Front housing for a controller in a cabinet door, IP54, 600 a year.

Datum: door face, middle of a 220 × 160 cut-out in 1.5 mm sheet; z outward, mm.

- Clear pane 88 × 54 × 1 at (-20,22.5); display screws (thread-forming 2.2) ±44, ±32.5 from there, seat z = 1.5.
- Round keys 16: (61.5,43.5) (41.5,23.5) (61.5,23.5) (81.5,23.5) (41.5,3.5) (61.5,3.5) (92,-25) (92,-45) (-67.5,-35) (-27.5,-35).
- Keys 16 × 15: (6,-35) (35,-35).
- Light pipes 3: (-95,35) (-95,27.5) (-85.5,-15) (-9.5,-15) (-67.5,-22.5) (-47.5,-22.5) (-27.5,-22.5) (6,-47) (35,-47) (58,-23) (58,-35) (58,-47).
- Board 208 × 148, front z = -6; screws (82,44) (41,44) (76,-12) (20.5,-20) (-47.5,-35) (-80,10) (0,-70); case screws (±97,±67); all thread-forming 2.9.
- Foam gasket 3 thick round the cut-out.
- Four clamps hook in at x = ±109, y = ±50, pulling on z = -13; hooks 8 wide, 4.6 high.
- A printed film covers the face, open at the keys. Behind them a rubber skin 0.5 thick, glued on the key collars, closes round each key's stem.

So many seats, bosses and openings in one piece call for injection moulding. PC-ABS V0 is tough and doesn't feed a fire.

The face is 246 × 178 mm, so it covers the cut-out by 13 mm at the sides and 9 mm above and below. A skirt of 218 × 158 mm passes through the door with 1 mm of play and reaches 20 mm back, round the board.

The rim stops on the door. Inside it, a land presses the gasket from 3 to 1.9 mm, so the seal doesn't depend on how hard the clamps are tightened.

The face is 2.5 mm thick and the skirt 2 mm where it leaves the face, drafted to 1.5 mm at its back edge; ribs are 1.3 mm, thin enough not to sink the face. Key openings have 0.4 mm of play, with a collar behind each; the rubber skin on the collars' rims keeps dust and splashes out. Bosses carry display and board at their own heights. A border 0.5 mm high protects the film's edge.

The four hook windows lie across the mould's opening and need slides.

The part in FreeCAD (millimetres):

```python
"""Bezel. Face, rim and the skirt that passes through the door, with ribs, key wells, and bosses for display and board."""

import math
import FreeCAD as App
import Part
from FreeCAD import Vector

DRAFT = 1
BEZEL_W = 246
BEZEL_H = 178
BEZEL_R = 4
BEZEL_PROUD = 12
BORDER_W = 4
BORDER_H = 0.5
CASE_WALL = 2.5
SKIRT_T = 2
CASE_R = 4
ROOT_R = 0.6
RIB_END_R, STEP_R = 0.8, 0.4  # where a rib meets a wall; in the recesses for overlay, window and keys
CUTOUT_W = 220
CUTOUT_H = 160
SKIRT_L = 20
CASE_W, CASE_H = CUTOUT_W - 2, CUTOUT_H - 2
WINDOW_XY, WINDOW_W, WINDOW_H = (-20, 22.5), 88, 54
WINDOW_T = 1
WINDOW_LEDGE = 2.5
PANE_R = 1
KEY_D = 16
SOURCE_KEY_H = 15
KEY_FLANGE = 0.8
KEY_PLAY = 0.4
KEY_COLLAR_H = 2.3
KEY_COLLAR_T = 1.3
WHITE_KEYS = [(61.5, 43.5), (41.5, 23.5), (61.5, 23.5), (81.5, 23.5), (41.5, 3.5), (61.5, 3.5), (92, -25), (92, -45), (-67.5, -35), (-27.5, -35)]
SOURCE_KEYS = [(6, -35), (35, -35)]
LAMP_D = 3
LAMPS = [(-95, 35), (-95, 27.5), (-85.5, -15), (-9.5, -15), (-67.5, -22.5), (-47.5, -22.5), (-27.5, -22.5), (6, -47), (35, -47), (58, -23), (58, -35), (58, -47)]
BOARD_Z = -6
BOARD_SCREWS = [(82, 44), (41, 44), (76, -12), (20.5, -20), (-47.5, -35), (-80, 10), (0, -70)]  # beside keys and plugs
CASE_SCREWS = [(x, y) for x in (-97, 97) for y in (-67, 67)]
RIB_T, LEDGE_XS, LEDGE_REACH = 1.3, (-45, 45), 6  # ledges in the skirt bear the board's edges
FACE_RIBS, FACE_RIB_H = ((0, 62, 0), (0, -62, 0), (-90, 0, 90)), 4  # middle and direction of the ribs behind the face
SEAL_GAP = 1.9
SEAL_LAND = (CASE_W + 9, CASE_H + 9)
BOSS_WALL = 1.5
BOARD_PILOT = 2.4
LCD_PILOT = 1.8
LCD_Z = 1.5
LCD_HOLES = [(x, y) for x in (-44, 44) for y in (-32.5, 32.5)]
CLAMP_Y = 50
CLAMP_Z = -10
CLAMP_TONGUE = (8, 3)
CLAMP_HOOK = 1.6
UP = Vector(0, 0, 1)


def outline(w, h, r, z, x=0, y=0):
    """A rectangle around (x, y) on the level z, with rounded corners if r is not 0."""
    a, b = w / 2 - r, h / 2 - r
    corners = [Vector(x + a, y + b, z), Vector(x - a, y + b, z), Vector(x - a, y - b, z), Vector(x + a, y - b, z)]
    if not r:
        return Part.makePolygon(corners + corners[:1])
    arcs = [Part.makeCircle(r, c, UP, 90 * i, 90 * i + 90) for i, c in enumerate(corners)]
    edges = []
    for arc, following in zip(arcs, arcs[1:] + arcs[:1]):
        edges += [arc, Part.makeLine(arc.valueAt(arc.LastParameter), following.valueAt(following.FirstParameter))]
    return Part.Wire(edges)


def tapered(w, h, r, z, height, taper, x=0, y=0):
    """A block with drafted sides that starts on the level z; it narrows if taper is positive."""
    grow = -abs(height) * math.tan(math.radians(taper))
    end = outline(w + 2 * grow, h + 2 * grow, r + grow if r else 0, z + height, x, y)
    return Part.makeLoft([outline(w, h, r, z, x, y), end], True, True)


def level_edges(shape, z):
    """The edges that lie on the level z."""
    return [e for e in shape.Edges if abs(e.BoundBox.ZMin - z) < 0.01 and abs(e.BoundBox.ZMax - z) < 0.01]


def upright_edges(shape, height):
    """The edges that rise by the given height."""
    return [e for e in shape.Edges if abs(e.BoundBox.ZLength - height) < 0.01]


def recess(floor, height):
    """The space over a floor outline, rounded along the floor."""
    solid = Part.Face(floor).extrude(Vector(0, 0, height))
    return solid.makeFillet(STEP_R, level_edges(solid, floor.BoundBox.ZMin))


FACE_BACK = BEZEL_PROUD - CASE_WALL
LCD_SCREWS = [(WINDOW_XY[0] + x, WINDOW_XY[1] + y) for x, y in LCD_HOLES]
BEZEL_BOSSES = ((BOARD_SCREWS + CASE_SCREWS, BOARD_PILOT, BOARD_Z), (LCD_SCREWS, LCD_PILOT, LCD_Z))
CLAMP_WINDOW = (CLAMP_TONGUE[0] + 0.4, CLAMP_TONGUE[1] + CLAMP_HOOK + 0.4)


def all_keys(grow, z):
    """The outlines of the twelve keys on the level z."""
    white = [Part.Wire([Part.makeCircle(KEY_D / 2 + grow, Vector(x, y, z))]) for x, y in WHITE_KEYS]
    source = [outline(KEY_D + 2 * grow, SOURCE_KEY_H + 2 * grow, 3 + grow, z, x, y) for x, y in SOURCE_KEYS]
    return white + source


def window_outline(grow, z):
    return outline(WINDOW_W + 2 * grow, WINDOW_H + 2 * grow, PANE_R, z, *WINDOW_XY)


inside_x, inside_y, well = (CASE_W - SKIRT_T) / 2, (CASE_H - SKIRT_T) / 2, KEY_FLANGE + STEP_R

bezel = tapered(BEZEL_W, BEZEL_H, BEZEL_R, 0, BEZEL_PROUD + BORDER_H, 2 * DRAFT)
bezel = bezel.makeFillet(CASE_WALL + BORDER_H, level_edges(bezel, BEZEL_PROUD + BORDER_H))
bezel = bezel.cut(tapered(BEZEL_W - 2 * CASE_WALL, BEZEL_H - 2 * CASE_WALL, BEZEL_R - CASE_WALL, 0, FACE_BACK, 2 * DRAFT))

for (w, h), end in ((SEAL_LAND, SEAL_GAP), ((CASE_W, CASE_H), -SKIRT_L)):  # the gasket's land, the skirt
    wall = tapered(w, h, CASE_R, FACE_BACK, end - FACE_BACK, DRAFT / 2)
    wall = wall.cut(tapered(w - 2 * SKIRT_T, h - 2 * SKIRT_T, CASE_R - SKIRT_T, FACE_BACK, end - FACE_BACK, -DRAFT / 2))
    bezel = bezel.fuse(wall).removeSplitter()

ribs = []
for x, y, turn in FACE_RIBS:
    w, h = (RIB_T, 2 * inside_y) if turn else (2 * inside_x, RIB_T)
    ribs.append(tapered(w, h, 0, FACE_BACK, -FACE_RIB_H, DRAFT, x, y))
bezel = bezel.multiFuse(ribs).removeSplitter()
bezel = bezel.makeFillet(RIB_END_R, upright_edges(bezel, FACE_RIB_H))

bosses = []
for places, pilot, end in BEZEL_BOSSES:
    for x, y in places:
        boss = Part.makeCone(pilot / 2 + BOSS_WALL, pilot / 2 + BOSS_WALL + 0.2, FACE_BACK - end, Vector(x, y, end))
        boss.rotate(Vector(x, y, 0), UP, math.copysign(90, y))  # the seam goes where a rib may cover it
        bosses.append(boss)
bezel = bezel.multiFuse(bosses).removeSplitter()

# ledges, and ribs that tie the outer bosses to the skirt
ledges = [*[(x, s * (inside_y - LEDGE_REACH)) for x in LEDGE_XS for s in (-1, 1)], *CASE_SCREWS, BOARD_SCREWS[-1]]
ribs = []
for x, y in ledges:
    middle = math.copysign((inside_y + abs(y)) / 2, y)
    ribs.append(tapered(RIB_T, inside_y - abs(y), 0, FACE_BACK, BOARD_Z - FACE_BACK, DRAFT / 2, x, middle))
bezel = bezel.multiFuse(ribs).removeSplitter()
rib_ends = []
for e in upright_edges(bezel, FACE_BACK - BOARD_Z):
    c = e.CenterOfMass
    # at the skirt and at the bosses, not at the free ends of the ledges
    if any(abs(c.x - x) < RIB_T / 2 + 0.1 and c.y * y > 0 and abs(c.y) > abs(y) + 1 for x, y in ledges):
        rib_ends.append(e)
bezel = bezel.makeFillet(RIB_END_R, rib_ends)

# neighbouring collars blend into each other
collar_r = KEY_D / 2 + well + KEY_COLLAR_T
collars = [Part.Face(w).extrude(Vector(0, 0, -KEY_COLLAR_H)) for w in all_keys(well + KEY_COLLAR_T, FACE_BACK)]
for collar, (x, y) in zip(collars, WHITE_KEYS):  # each seam points into the nearest collar
    near = min((k for k in WHITE_KEYS if k != (x, y)), key=lambda k: math.hypot(k[0] - x, k[1] - y))
    collar.rotate(Vector(x, y, 0), UP, math.degrees(math.atan2(near[1] - y, near[0] - x)))
bezel = bezel.multiFuse(collars).removeSplitter()
necks = []
for e in upright_edges(bezel, KEY_COLLAR_H):
    c = e.CenterOfMass
    if sum(abs(math.hypot(c.x - x, c.y - y) - collar_r) < 0.01 for x, y in WHITE_KEYS) == 2:
        necks.append(e)
bezel = bezel.makeFillet(RIB_END_R, necks)

# the foot of everything that stands on the back of the face
bezel = bezel.makeFillet(ROOT_R, level_edges(bezel, FACE_BACK))

pilots = []
for places, pilot, end in BEZEL_BOSSES:
    for x, y in places:
        pilots.append(Part.makeCone(pilot / 2, pilot / 2 - 0.15, FACE_BACK - end, Vector(x, y, end)))
bezel = bezel.cut(pilots)

bezel = bezel.cut([recess(w, -KEY_COLLAR_H) for w in all_keys(well, FACE_BACK)])
bezel = bezel.cut(recess(outline(BEZEL_W - 2 * BORDER_W, BEZEL_H - 2 * BORDER_W, PANE_R + STEP_R, BEZEL_PROUD), BORDER_H))
bezel = bezel.cut(recess(window_outline(STEP_R, BEZEL_PROUD - WINDOW_T), WINDOW_T))

openings = all_keys(KEY_PLAY, FACE_BACK) + [window_outline(-WINDOW_LEDGE, FACE_BACK)]
bezel = bezel.cut([Part.Face(w).extrude(Vector(0, 0, CASE_WALL)) for w in openings])
bezel = bezel.cut([Part.makeCylinder(LAMP_D / 2, 2 * SKIRT_L, Vector(x, y, -SKIRT_L)) for x, y in LAMPS])

clamp_windows = []  # windows for the clamps' hooks
for x in (-inside_x, inside_x):
    for y in (-CLAMP_Y, CLAMP_Y):
        corner = Vector(x - SKIRT_T, y - CLAMP_WINDOW[0] / 2, CLAMP_Z - CLAMP_TONGUE[1])
        clamp_windows.append(Part.makeBox(2 * SKIRT_T, *CLAMP_WINDOW, corner))
bezel = bezel.cut(clamp_windows)

result = bezel
Part.show(result)
```
